A toy dinosaur's eye has to glow green, bulge a little from between its lids, and stay in when a child pulls at it with 90 N. Take the ledge inside the head shell as datum. From there a round hole, 9.5 mm across, runs 3.2 mm outwards to the rim of the lids; behind the ledge is an open pocket 11.8 mm across. The light is a 3 mm LED that comes from inside the head. Its body is 4.2 mm long in front of a 3.8 mm flange. The toy is used indoors and dropped now and then. Each has two eyes, so 400,000 are needed a year.

The 90 N pull settles the shape: the lens goes in from behind and has a shoulder that cannot follow it out. The shoulder is 11.2 mm across and 1 mm thick, against a 9.5 mm hole. At 90 N it shears at 90/(3.14 x 9.4 x 1) = 3 MPa, which is little for polycarbonate. The shoulder does nothing against a push: the body is loose in its hole and the pocket behind is open, so a finger or a drop could send the lens into the head. The shoulder is therefore glued to the ledge, and the LED is glued into the lens.

I mould it in clear green PC, which takes knocks and colours the light. The 9.4 mm body fills the hole, and its dome ends 4.8 mm from the ledge, 1.6 mm proud of the lids. A 3.06 mm socket, 4.3 mm deep, takes the LED up to its flange and leaves 1.5 mm of plastic in front. The ring round the socket is about 3.2 mm thick, so it cools slowly; I accept that for a plain round piece. The gate sits on the shoulder, where the shell hides its mark.

The part in CadQuery (millimetres):

```python
"""Eye. A lens that goes in from behind, with a socket for a 3 mm LED."""

import math

import cadquery as cq

EYE_D = 9.4
EYE_SEAT = 18
EYE_TOP = 22.8

r, high = EYE_D / 2, EYE_TOP - EYE_SEAT
dome_r = (r ** 2 + (high - 2.3) ** 2) / (2 * (high - 2.3))
half = math.asin(r / dome_r) / 2

eye = (
    cq.Workplane("XZ")
    .polyline([(0, 3.3), (1.53, 3.3), (1.53, -1), (r + 0.9, -1), (r + 0.9, 0), (r, 0), (r, 2.3)])
    .threePointArc(
        (dome_r * math.sin(half), high - dome_r + dome_r * math.cos(half)),
        (0, high),
    )
    .close()
    .revolve(360, (0, 0), (0, 1))
)

result = eye
```
